Please design the rear skin of a hospital cart's cabinet. Heights are from the floor, and x runs rearward from the cabinet's centre.

Its outer line must continue the neighbours': through (560, 208), (484, 712) and (350, 803), with corners of 22 at the first and 45 at the others. The bumper below ends at height 213. The top shell ends at x 372 in an upright edge, and a rubber gutter stuck under it presses on the inside of the skin. The side shells begin 288.5 either side of the centre.

Two frame rails lie behind it at heights 411 and 681, their faces 4 mm inside the outer line. A round bumper rail, 35 mm across, lies behind the lower edge at height 222, 4.7 mm inside that line. The skin is screwed to the frame's side plates, whose inner faces stand 280 mm either side of the centre. Their screw holes are at heights 273 and 639, 29 mm inside the outer line. A 220 mm square steel connector panel lies on the sloping face, centred at height 539. It has M4 screws on a 202 mm square, five fittings with 22 or 24 mm barrels, and an M5 earth stud that must clamp on bare panel metal.

It is wiped with disinfectant and gets bumped by beds. Quantity: 120 a year.

At 120 a year an injection mould for a skin 575 mm wide and 570 high cannot pay for itself, so I thermoform it from flame-retardant ABS, trim it and paint it. The section is the same across the full width and both sides are open, so the sheet draws evenly and comes off the tool freely.

The wall is 3 mm after forming. That leaves 1 mm to the two frame rails and 1.7 mm to the bumper rail, so a bed that pushes the skin in at their heights meets steel almost at once. Between the frame rails, 235 mm of skin has only the connector panel to stiffen it.

Four nylon blocks, bonded inside the skin near its side edges, take the screws from the side plates. The skin itself needs no holes for them.

I trim the lower edge at 214 and the sides at ±287.5, for 1 mm seams. The top edge is cut level at 783.5, just short of the top shell. On this slope that leaves a V-shaped seam, 1.7 mm wide at the inside and 8 mm at the outside; the gutter catches what runs through.

The connector panel locates its own fittings, so my holes only have to clear them: 5.5 mm for the M4 screws, and 1 mm over each barrel. Round the earth stud I open a 20 mm hole. The ring terminal and nut then sit directly on the steel, with no plastic in the joint to creep. The terminal's barrel must be bent up to clear the hole's edge: a straight one reaches past the 10 mm radius and would ride on the plastic.

The model, in CadQuery:

```python
"""Rear shell."""

import cadquery as cq

SHELL = 3  # wall after forming
GAP = 1  # between shells
BAND_Y = 288  # half width of the front, top and rear shells
BODY = [(-190, 138), (458, 138), (560, 208), (484, 712), (350, 803), (-190, 886)]  # x and z
LOWER_RADIUS = 22
UPPER_RADIUS = 45
REAR_TOP_Z = 783.5
BUMPER_Z = (146, 213)

# the connector panel; its x axis points down the rear side, its z axis outward
lower, upper = (cq.Vector(x, 0, z) for x, z in BODY[2:4])
way = (upper - lower).normalized()
PANEL_AT = cq.Plane(origin=lower + way * 335, xDir=way * -1, normal=cq.Vector(way.z, 0, -way.x))
PANEL_SIZE = (220, 220)
PANEL_EARTH = (70, 0)
PANEL_FITTINGS = {  # place, barrel
    "Stop button": ((-70, 0), 22),
    "Circuit breaker": ((10, 50), 22),
    "Mains inlet": ((70, 50), 24),
    "Trolley socket": ((70, -50), 24),
    "Network socket": ((10, -50), 24),
}


def panel_holes(points, d):
    return cq.Workplane(PANEL_AT).pushPoints(points).circle(d / 2).extrude(SHELL + 1, both=True)


band_skin = (
    cq.Workplane("XZ")
    .polyline(BODY)
    .close()
    .extrude(BAND_Y - GAP / 2, both=True)
    .edges(cq.selectors.NearestToPointSelector(lower.toTuple()))
    .fillet(LOWER_RADIUS)
    .edges(cq.selectors.NearestToPointSelector(upper.toTuple()))
    .fillet(UPPER_RADIUS)
    .faces("|Y")
    .shell(-SHELL)
)

bottom = BUMPER_Z[1] + GAP
shell = band_skin.intersect(
    cq.Workplane("XY", origin=(0, 0, bottom)).box(
        1000, 1000, REAR_TOP_Z - bottom, centered=(False, True, False)
    )
)

screws = [(i * (PANEL_SIZE[0] / 2 - 9), j * (PANEL_SIZE[1] / 2 - 9)) for i in (-1, 1) for j in (-1, 1)]
shell = shell.cut(panel_holes(screws, 5.5))
for place, barrel in PANEL_FITTINGS.values():
    shell = shell.cut(panel_holes([place], barrel + 1))
shell = shell.cut(panel_holes([PANEL_EARTH], 20))

result = shell
```
